When the air fails, a spring pin slides under this part and holds up a picker's arm. Design the part on the arm.

The arm's side face has two M4 threads, one 10 above the other; the lower one is the datum. The pin is 6 across and points square at that face. With the arm fully up, its axis lies 11 below the datum and 10.2 to the right. Extended, its tip stops 2 mm from the face; withdrawn, 12 mm.

- The arm and load, 7 kg, may sink no more than 5 mm before they rest on the pin.
- If the arm rises while the pin is already out, it must push the pin aside by itself, against a spring of up to 57 N.
- The edge must stay sharp enough to hold for the machine's life.

We need 600 a year.

The pin's two positions set the thickness. At 8 mm the catch overlaps the extended pin by 6 and clears the withdrawn one by 4.

Its flat underside lies 5 below the lower screw, so the arm sinks 3 mm before it rests on the pin. The block is 23 wide and reaches 3 mm past the pin on the right.

The top is a ramp. It starts 1 mm thick, which passes the pin's tip with 1 mm to spare, and grows to 8 over 13 mm of height. That is about 28° from the direction of travel, shallow enough for the rising arm to push the pin back.

Ramp and lower edge rub and knock on a steel pin, so the part is 42CrMo4, hardened. The ramp is milled as part of the outline. Two M4 screws hold it, with heads sunk 4.2, beside the pin's path.

The part in CadQuery (millimetres):

```python
"""Lock catch. Its ramp pushes the lock's pin aside as the arm comes up.
Origin in the face on the arm, at the underside: 5 below the lower screw and 2.2 to its right. z is up."""

import cadquery as cq

CATCH_T = 8
CATCH_SCREWS = [(-2.2, 5), (-2.2, 15)]
CLEAR = {3: 3.4, 4: 4.5, 5: 5.5, 6: 6.6, 8: 9, 10: 11}
SINK = {3: 6.5, 4: 8, 5: 10, 6: 11, 8: 15, 10: 17.5}

catch = (
    cq.Workplane("YZ", origin=(-9, 0, 0))
    .polyline([(-CATCH_T, 0), (0, 0), (0, 34), (-1, 34), (-CATCH_T, 21)])
    .close()
    .extrude(23)
)
catch = (
    catch.copyWorkplane(cq.Workplane("XZ", origin=(0, -CATCH_T, 0)))
    .pushPoints(CATCH_SCREWS)
    .cboreHole(CLEAR[4], SINK[4], 4.2)
)

result = catch
```
